Where a robot's tool cables plug into its elbow, this piece holds three bulkhead connectors and earths their metal shells to the housing. Each connector has an M16 thread, a hexagon behind the panel and a nut in front, 21 and 22 mm across corners; all three must fit within a 56 mm bore that is centred both in the housing behind and in a cable outlet in front, whose flange is 96 mm across. Four M5 screws on an 84 mm circle, at 45° to the horizontal, clamp the stack, in dust and splash, for 200 robots a year.

The plate is clamped between two flanges, so it can be a flat disc of 96 mm, the size of the outlet's flange. I choose 3 mm S235, laser-cut and zinc plated: the surface conducts, which earths the connector shells, and it resists damp where paint would insulate. A thin bead of liquid gasket on each face, between the bore and the screws, keeps out dust and splash; round the screws the metal stays bare and touches, so the earth holds. The screws' threads run right through the housing's wall, so they are set in sealant too.

The three 16.2 mm holes lie on a 28 mm circle. The nuts' corners then reach 14 + 11 = 25 mm from the centre, inside the 28 mm radius of the bore.

Neighbouring connectors are 24.2 mm apart, which leaves 8 mm of steel between holes. The nuts are 22 mm across corners, so they clear each other by 2 mm in any position.

Four 5.5 mm holes take the clamping screws.

The model, in CadQuery:

```python
"""Outlet plate."""

import math
import cadquery as cq


def polar(d, angles):
    """Points on a circle: at the given angles, or so many evenly spaced, astride the axes."""
    if isinstance(angles, int):
        angles = [(k + 0.5) * 360 / angles for k in range(angles)]
    return [(d / 2 * math.cos(math.radians(a)), d / 2 * math.sin(math.radians(a))) for a in angles]


CLEAR = {3: 3.4, 4: 4.5, 5: 5.5, 6: 6.6, 8: 9, 10: 11, 12: 13.5, 20: 24}
OUTLET_SCREWS, OUTLET_PLATE_T = polar(84, 4), 3
OUTLET_SOCKETS, FEED_THROUGH = polar(28, (90, 210, 330)), (16, 12)  # the tool cables' connectors: their thread, and how far they stand out
OUTLET_D = 96

result = (
    cq.Workplane("XY")
    .circle(OUTLET_D / 2)
    .extrude(OUTLET_PLATE_T)
    .faces(">Z")
    .workplane(origin=(0, 0, OUTLET_PLATE_T))
    .pushPoints(OUTLET_SOCKETS)
    .hole(FEED_THROUGH[0] + 0.2)
    .pushPoints(OUTLET_SCREWS)
    .hole(CLEAR[5])
)
```
